- Outer half of a toy cat's left hind thigh. It links the hip to a paw that contains a motor. The knee is rigid.
- Datum: hip axis (0, 0), x back, y up; seam with the inner half z = 0, z outward.
- The inner half carries the hip bearing, closes on a stepped seam, and brings two 2.6 mm screws at (−8.2, 12.6) and (14.7, −22.6).
- Knee: a 6 mm boss in the paw at (26.5, −42.6) ends at z 8.3 and takes a 2.6 mm screw. The paw's opening is 13.1 mm wide and leans 25°, its top toward the front. A rib stands at z 9.6.
- The paw's upper edge passes through (12, −37.6), (22, −37.6) and (35, −25.6).
- Two 0.9 mm motor leads, plug already fitted, run from the hip through the knee and leave toward the front.
- Pull on the paw: 70 N.
- Quantity: 100,000 a year.

The leads come with a plug on, so they should be laid in and not threaded. That decides the knee: the shell ends in a channel-shaped tongue, open toward the seam. A gap in its front wall lets the leads out into the paw.

The tongue is 12.8 mm wide at its outer face and reaches z 9.5, just clear of the paw's rib. Its web is 2.8 mm thick. A socket 1.2 mm deep fits over the boss, so the pull goes into the boss and not the screw's shank. At the screw hole about 39 mm² of plastic remains: 70 / 39 = 1.8 MPa in direct tension.

The part is injection moulded in ABS with 2 mm walls and two screw bosses that point toward the seam, all in line with the mould's opening. The lower edge keeps 0.3 mm from the paw. Shallow panel lines, 0.8 mm wide, decorate the outside.

The part in CadQuery (millimetres):

```python
"""Left rear outer thigh."""

import math
import cadquery as cq

WALL = 2.0
PIN_DRAFT = 0.6
PLAY = 0.15
LIP_H, REBATE_SET = 1.2, 0.95  # stepped seam: height, and how far the rebate lies under the skin
LINE_W, LINE_DEPTH = 0.8, 0.4  # panel lines
FAR = 150  # a tool that reaches through everything
# height, front, back, half width, fullness in front and behind, widest line
REAR_THIGH_ROWS = [
    (-6, -20.5, 51, 21, 2, 1.6, 3),
    (0, -22.5, 53, 22.5, 2, 1.6, 3),
    (6, -21, 52, 22, 2, 1.6, 3.5),
    (11, -17, 48, 20, 2, 1.7, 4.5),
    (15, -10.5, 34, 14, 2, 1.9, 6),
    (16.6, -2.5, 21, 7.2, 2, 2, 7),
    (17, 6, 10, 1.4, 2, 2, 8),
]
ROUND_TURNS = [*range(336, 696, 12)]  # where a section is sampled, in degrees from its back
SCREW_PILOT, SCREW_CLEAR, SCREW_BOSS = 2.1, 2.9, 5.2
SHOULDER_H, BACK_RISE, HIP_Y = 91, 4, 73
HIP_Z = SHOULDER_H + HIP_Y * math.sin(math.radians(BACK_RISE))
KNEE_GAP = 0.3
TENON_W, TENON_H, TENON_WALL, TENON_WEB, TENON_END = 13, 9.5, 1.8, 2.8, 4.5  # the thigh's tongue in the shin
KNEE_BOSS_D, KNEE_SOCKET = 6, 1.2  # the tongue sits on a ribbed boss and is screwed to it
LEAN = 33
KNEE = [(-40, 61), (12, 58.5), (22, 58.5), (35, 70.5), (60, 72)]
PEG, TENON_LEAN = (26.5, 53.5), 25
THIGH_SCREWS = [(0, -15), (0, 27)]
LINES = [
    [(17.5, -3.5), (11.5, -12.3), (2.8, -16), (-7.4, -14), (-14.5, -7.3), (-17.5, -0.6)],
    [(18.5, 4), (16.7, 16), (11.5, 27.5), (4.9, 32.9), (-6, 37)],
    [(10.5, 25.5), (7.2, 29), (2.4, 30.7)],
]
THIGH_PLANE = cq.Plane.XY().rotated((0, 0, 180 + LEAN))


def slope(degrees):
    return math.tan(math.radians(degrees))


def eased(rows, count):
    """Rows at even steps, on curves that pass through the given ones and never overshoot them."""
    steps = [math.hypot(b[0] - a[0], max(abs(v - u) for u, v in zip(a[1:4], b[1:4]))) for a, b in zip(rows, rows[1:])]
    rates = [[(v - u) / h for u, v in zip(a, b)] for a, b, h in zip(rows, rows[1:], steps)]
    slopes = [rates[0], *([2 * p * q / (p + q) if p * q > 0 else 0 for p, q in zip(a, b)] for a, b in zip(rates, rates[1:])), rates[-1]]
    runs, out = [sum(steps[:k]) for k in range(len(steps) + 1)], []
    for i in range(count):
        s = i * runs[-1] / (count - 1)
        k = min(sum(run < s for run in runs[1:]), len(steps) - 1)
        t, h = (s - runs[k]) / steps[k], steps[k]
        out.append([
            (1 + 2 * t) * (1 - t) ** 2 * a + t * (1 - t) ** 2 * h * p + t * t * (3 - 2 * t) * b + t * t * (t - 1) * h * q
            for a, b, p, q in zip(rows[k], rows[k + 1], slopes[k], slopes[k + 1])
        ])
    return out


def spot(row, turn):
    """The point of a section that lies so many degrees round from its back."""
    height, front, back, half, full_front, full_back, widest = row
    c, s = math.cos(math.radians(turn)), math.sin(math.radians(turn))
    n = (full_front + full_back) / 2 + (full_back - full_front) / 2 * math.tanh(3 * c)
    r = (abs(c) ** n + abs(s) ** n) ** (-1 / n)
    middle = (front + back) / 2
    y = middle + (back - front) / 2 * r * c + (widest - middle) * (1 - (r * c) ** 2)
    return cq.Vector(half * r * s, y, height)


def thigh_loft(under, count=16):
    """A smooth solid through the rows, or the one that lies so far under its skin."""
    rows, sections = eased(REAR_THIGH_ROWS, count), []
    for k, row in enumerate(rows):
        below, above = rows[max(k - 1, 0)], rows[min(k + 1, count - 1)]
        points = []
        for turn in ROUND_TURNS:
            up = spot(above, turn) - spot(below, turn)
            along = spot(row, turn + 6) - spot(row, turn - 6)
            points.append(spot(row, turn) - up.cross(along).normalized() * under)
        if k in (0, count - 1):
            cap = sum(p.z for p in points) / len(points)
            points = [cq.Vector(p.x, p.y, cap) for p in points]
        ring = cq.Edge.makeSpline(
            [THIGH_PLANE.toWorldCoords(p) for p in points],
            periodic=True,
            parameters=[*ROUND_TURNS, ROUND_TURNS[0] + 360],
        )
        sections.append(cq.Wire.assembleEdges([ring]))
    return cq.Workplane(obj=cq.Solid.makeLoft(sections))


def block(xs, ys, tip, root):
    """A rib, pad or pocket: these sizes at its tip, and larger toward its root."""
    (x0, x1), (y0, y1), g = xs, ys, (tip - root) * slope(PIN_DRAFT)
    return (
        cq.Workplane("XY", origin=((x0 + x1) / 2, (y0 + y1) / 2, root))
        .rect(x1 - x0 + 2 * g, y1 - y0 + 2 * g)
        .extrude(tip - root, taper=PIN_DRAFT)
    )


def boss(at, height=20):
    """A screw boss, cored down to the wall."""
    g, foot = height * slope(PIN_DRAFT), cq.Vector(at.x, at.y, 0)
    outer, core = SCREW_BOSS / 2, (SCREW_PILOT + 0.1) / 2
    return cq.Solid.makeCone(outer, outer + g, height, foot).cut(cq.Solid.makeCone(core, core - g, height, foot))


def beyond(top):
    """All that lies below a flat seam at that height."""
    return cq.Workplane("XY").box(2 * FAR, 2 * FAR, FAR, centered=(True, True, False)).translate((0, 0, top - FAR))


def under_thigh(under, bevel=2):
    """What lies below the knee's chevron and reaches so far over it. Its face falls away from the seam by the bevel."""
    outline = (
        cq.Workplane("XY")
        .polyline([(KNEE[0][0], -FAR), (KNEE[-1][0], -FAR), *reversed(KNEE)])
        .close()
        .offset2D(KNEE_GAP + under, "intersection")
        .val()
    )
    face = cq.Face.makeFromWires(outline).translate(cq.Vector(0, -HIP_Z - 10 * slope(bevel), -10))
    return cq.Workplane(obj=cq.Solid.extrudeLinear(face, cq.Vector(0, 40 * slope(bevel), 40)))


def thigh_skin(under):
    return thigh_loft(under).cut(under_thigh(under))


def stroke(path):
    """A fine line through the points, with round ends, raised into a cutter."""
    line = cq.Edge.makeSpline([cq.Vector(*p, 0) for p in path])
    steps = [k / (2 * len(path)) for k in range(2 * len(path) + 1)]
    left, right = (
        [line.positionAt(t) + line.tangentAt(t).cross(cq.Vector(0, 0, side * LINE_W / 2)) for t in steps]
        for side in (-1, 1)
    )
    start, end = (line.positionAt(t) + line.tangentAt(t) * ((t - 0.5) * LINE_W) for t in (0, 1))
    return (
        cq.Workplane(THIGH_PLANE)
        .workplane(offset=2)
        .spline(left)
        .threePointArc(end, right[-1])
        .spline(right[::-1])
        .threePointArc(start, left[0])
        .close()
        .extrude(FAR)
    )


def at_knee(part):
    """Moves a part to the knee peg; y runs up the tongue."""
    return part.rotate((0, 0, 0), (0, 0, 1), TENON_LEAN).translate((PEG[0], PEG[1] - HIP_Z, 0))


# the hollow half shell, with its rebate and screw bosses
air = (
    beyond(0)
    .union(thigh_skin(REBATE_SET).intersect(beyond(LIP_H + PLAY)))
    .union(thigh_skin(WALL))
)
for at in THIGH_SCREWS:
    air = air.cut(cq.Workplane(obj=boss(THIGH_PLANE.toWorldCoords(at))))
shell = thigh_skin(0).cut(air)

# the tongue
half = (TENON_W - 0.2) / 2
tongue = at_knee(block((-half, half), (-TENON_END, 20), TENON_H, 0))
shell = shell.union(tongue.intersect(under_thigh(0.6)))

# the hollow of the tongue, which leads the wires through the knee and out through a gap in its front wall
half = TENON_W / 2 - TENON_WALL - 0.15
channel = block((-half, half), (-TENON_END - 2, 13), TENON_H - TENON_WEB, -1).union(
    block((-TENON_W, 0), (-TENON_END - 2, 1.5), 5, -1)
)
shell = shell.cut(at_knee(channel))

# the socket for the knee boss, with its lead-in and screw hole
socket_r = (KNEE_BOSS_D + PLAY) / 2
socket = (
    cq.Workplane("XZ")
    .polyline([
        (0, 1),
        (SCREW_CLEAR / 2, 1),
        (SCREW_CLEAR / 2, TENON_H - KNEE_SOCKET),
        (socket_r, TENON_H - KNEE_SOCKET),
        (socket_r, TENON_H - 0.3),
        (socket_r + 0.3, TENON_H),
        (0, TENON_H),
    ])
    .close()
    .revolve(360, (0, 0, 0), (0, 1, 0))
)
shell = shell.cut(at_knee(socket))

# panel lines, sunk into the skin down to the solid under it
floor = thigh_loft(LINE_DEPTH)
for path in LINES:
    shell = shell.cut(stroke(path).cut(floor))

result = shell
```
